The upper pulley of a robot's lift belt hangs under a 6.35 mm top plate, in a holder that two M5 screws, 18 mm apart along the pulley's plane and centred over it, draw up to tension the belt. The pulley is 20 mm wide and 43 mm across its flanges, has a 3 mm spacer on each side and turns on an 8 mm pin 46 mm below the plate; lock nuts 4.7 mm high sit under the plate on the same screws. At the motor's peak the belt pulls the pulley down with 800 N. It works indoors, behind covers, and 200 are needed a year.

A U of flat steel bar does the job with two bends, so there is nothing to weld or mill. The bar is 3 × 34.9 mm, and the legs stand 26 mm apart to take the pulley and its spacers.

The web is the weak place. Each leg pulls 400 N at 14.5 mm from the screws' line, 5.8 N m. Less its two 6.4 mm holes, the web is 22 mm wide there, and the stress comes to 175 MPa, under the 235 MPa yield. Bar of 2 mm would see nearly 400 MPa and bend.

Those holes take pressed-in M5 nuts. The web's top lies 13 mm below the plate, which leaves about 8 mm under the lock nuts for tensioning. The pin's 8.1 mm holes are drilled in line after bending, because bent legs would not keep them true. Zinc plating stops rust.

CAD program (CadQuery, mm):

```python
"""Idler fork. Two screws draw it up to tension the belt. z counts from the floor under the robot; the top plate's underside lies at z = 1013."""

import cadquery as cq

LARGE_CLINCH_HOLE = 6.4
PULLEY_Y = -160
PULLEY_Z = 402
BELT_SPAN = 565
IDLER_Z = PULLEY_Z + BELT_SPAN
FORK_W = 26
FORK_Z = 1000
FORK_SCREWS = (-151, -169)

FORK_BAR, FORK_FOOT = (3, 34.925), IDLER_Z - 12
FORK_X = FORK_W / 2 + FORK_BAR[0]


def block(width, height, radius):
    """A block on the fork's foot, with its two upper edges rounded."""
    return (
        cq.Workplane("XY", origin=(0, PULLEY_Y, FORK_FOOT))
        .box(width, FORK_BAR[1], height, centered=(True, True, False))
        .edges("|Y and >Z")
        .fillet(radius)
    )


# Bent at an inner radius of the bar's thickness
height = FORK_Z - FORK_FOOT
fork = block(2 * FORK_X, height, 2 * FORK_BAR[0]).cut(
    block(FORK_W, height - FORK_BAR[0], FORK_BAR[0])
)

# Screw holes in the bridge
fork = (
    fork.copyWorkplane(cq.Workplane("XY", origin=(0, 0, FORK_Z)))
    .pushPoints([(0, y) for y in FORK_SCREWS])
    .hole(LARGE_CLINCH_HOLE, FORK_BAR[0] + 1)
)

# Axle hole through both legs
result = (
    fork.copyWorkplane(cq.Workplane("YZ", origin=(FORK_X, PULLEY_Y, IDLER_Z)))
    .pushPoints([(0, 0)])
    .hole(8.1, 2 * FORK_X + 1)
)
```
